A fan unit of about 95 g, turning at 16,000 rpm, hangs in a robot vacuum by three ears and mustn't hum through the body. Each ear is 1.6 mm thick with a 6.7 mm hole, and sits round a 6 mm post. Four rib ends, 1.5 mm wide, form a shoulder below and reach 4.9 mm from the post's axis; a 9 mm steel washer is screwed on its top, 4.1 mm above the shoulder. We want one and the same piece above and below every ear, 600,000 a year, and it must keep its spring for the product's life in warm exhaust air.

Shoulder and washer leave 4.1 - 1.6 = 2.5 mm, or 1.25 mm for each piece. A washer 1.5 mm thick is squeezed by 0.25 mm, so the ear has no free play, and the post stops the screw from crushing it. Silicone keeps its spring when warm better than common rubbers do.

The hole is 6.2 mm, an easy fit on the post, and centres the ring. The outside is 10 mm, so the rib ends carry it over nearly its whole width.

The fan shakes at 267 Hz, and isolation starts when the mounting's own frequency lies below 267 / 1.41 = 189 Hz. Each ring has 48 mm²; with a modulus of 1 MPa, six would give about 190 N/mm and 225 Hz if they were carried all over, which is too high. The ribs bear only 11 mm² of a ring and the steel washer 33 mm², which lowers it, but by how much is unsure. So the sheet must be a soft grade, with a modulus of 0.65 MPa at most: that gives about 180 Hz if the rings were carried all over and could slip on their faces. Faces that grip them make them up to 1.8 times as stiff, which would give about 240 Hz, and only the small area on ribs and washer works against that. So it isn't sure that the mounting stays below 189 Hz: the noise has to be tested, and if the fan hums, the sheet must be softer still. A flat ring is cut from sheet without a mould.

The model, in CadQuery:

```python
"""Fan cushion."""

import cadquery as cq

BIG = dict(boss=3, pilot=1.15, clear=1.6, deep=9)  # 2.9 x 9.5
CUSHION = 1.5
CUSHION_R = 5

result = cq.Workplane("XY").circle(CUSHION_R).circle(BIG["boss"] + 0.1).extrude(CUSHION)
```
